Two identical conductors, plus and minus, share out a drone's 52 V battery current. Measure along each from its middle. The battery socket has two M5 posts per pole, 7 mm either side of the middle. Cables with M5 ring lugs, 1.5 mm thick, arrive at ±50 and ±76 mm for the four motors and at 28 mm for the electronics. On the plus conductor the tab of the electronics' 25 A fuse, also 1.5 mm thick and for M5, takes the lug's place at 28 mm. In hover each motor takes 84 A and the electronics 19 A; for a few seconds the whole aircraft may draw 900 A. The two conductors lie one above the other with 34 mm between centre lines, and at least 10 mm of air must stay between them. There is 200 mm of width. They sit inside a nose cover where damp and some chemical vapour get in. Annual quantity: 40,000.

Copper strip, 22 x 5 mm and 170 mm long, blanked in a press and tinned against the damp. Two bars 34 mm apart then keep 12 mm of air.

The busier half feeds two motors and the electronics: 2 × 84 + 19 = 187 A. Across a tapped hole 17 x 5 = 85 mm² remains, so it carries 2.2 A/mm². Half of the 900 A peak is 5.3 A/mm², for seconds only. In hover that half loses less than half a watt.

The 5 mm thickness also serves the screws: the lugs' M5 threads are tapped straight into the bar, one diameter deep, so there are no loose nuts behind it. The two holes for the socket's posts are plain, 5.5 mm. The corners are rounded with R4. Plus and minus use the same part, so one die makes both.

The part in CadQuery (millimetres):

```python
"""Bus bar."""

import cadquery as cq

BUS_L = 170
BUS_H = 22
BUS_T = 5
BUS_TAPS = {"front left": 50, "rear left": 76, "front right": -50, "rear right": -76, "hub": 28}

BUS_POSTS = (-7, 7)
BUS_HOLES = [(x, 0) for x in BUS_TAPS.values()]

bar = (
    cq.Workplane("XY")
    .box(BUS_L, BUS_H, BUS_T, centered=(True, True, False))
    .edges("|Z")
    .fillet(4)
)
bar = (
    bar.faces(">Z")
    .workplane(origin=(0, 0, BUS_T))
    .pushPoints([(x, 0) for x in BUS_POSTS])
    .hole(5.5)
)
bar = (
    bar.faces(">Z")
    .workplane(origin=(0, 0, BUS_T))
    .pushPoints(BUS_HOLES)
    .hole(5)
)

result = bar
```
